- Job: hold two upright ribs at a fixed distance near their tops, and stop a motor-driven slide that rises between them.
- Datum: midway between the ribs, on the back of the column plate in front of them; y to the rear.
- The ribs' inner faces are 224.4 mm apart. Each has two clearance holes for M5 countersunk screws at y 7 and 27, 6 mm above the stop level. The screws reach 13 mm past the rib's inner face.
- The slide's top edge is 124 mm wide, lies at y 16 to 28, and must stop at that level.
- Load: if the homing sensor fails, the stalled lift motor pushes up with 1,800 N.
- The slide's lead screw, 10 mm in diameter, turns behind, midway between the ribs at y 39 to 49, and runs up past the stop level. Cables pass behind, from y 42 on.
- Dry, inside a cover; 200 a year.

A stalled motor is the case that matters here. The slide pushes up over the middle 124 mm while the ribs hold the ends, so the bending moment is 900 x (112.2 - 31) = 73 N·m.

A flat bar of 6061-T6, 34 mm deep and 12 mm thick, has a section modulus of 816 mm³. That gives 90 MPa, about a third of the alloy's yield.

The 34 mm depth covers the slide's whole edge, takes both screws at each end with 7 mm to spare, and stops 5 mm short of the lead screw and 8 mm short of the cables. The screws sit at mid-thickness, with 3.5 mm of metal around each thread.

The bar is milled to length with square ends, because its length sets the distance between the ribs. The underside stays plain: it is the stop face. It is anodised.

CAD program (CadQuery, mm):

```python
"""Tie. Ties the ribs at the top, and stops the slide there.

The origin is the middle of the underside: at the stop level, 17 mm behind the brief's datum.
"""

import cadquery as cq

BODY_W = 252
SHEET = 1.5
PLATE = 12
COVER_PLAY = 0.3
RIB_X = BODY_W / 2 - SHEET - COVER_PLAY - PLATE / 2  # from the middle to the centre of each rib's thickness
SPAN = 2 * RIB_X - PLATE
TIE_D = 34
PITCH = {3: 0.5, 4: 0.7, 5: 0.8, 6: 1}

# Tie screws, through the ribs into each end
SCREW_D, SCREW_L = 5, 25
SCREW_SPOTS = [(-10, 0), (10, 0)]

# Tapped holes, 1.5 pitches deeper than the screws reach.
TAP_DEPTH = SCREW_L + 1.5 * PITCH[SCREW_D] - PLATE

tie = (
    cq.Workplane("XY")
    .box(SPAN, TIE_D, PLATE, centered=(True, True, False))
    .faces(">X")
    .workplane(centerOption="CenterOfBoundBox")
    .pushPoints(SCREW_SPOTS)
    .hole(SCREW_D, TAP_DEPTH)
    .faces("<X")
    .workplane(centerOption="CenterOfBoundBox")
    .pushPoints(SCREW_SPOTS)
    .hole(SCREW_D, TAP_DEPTH)
)

result = tie
```
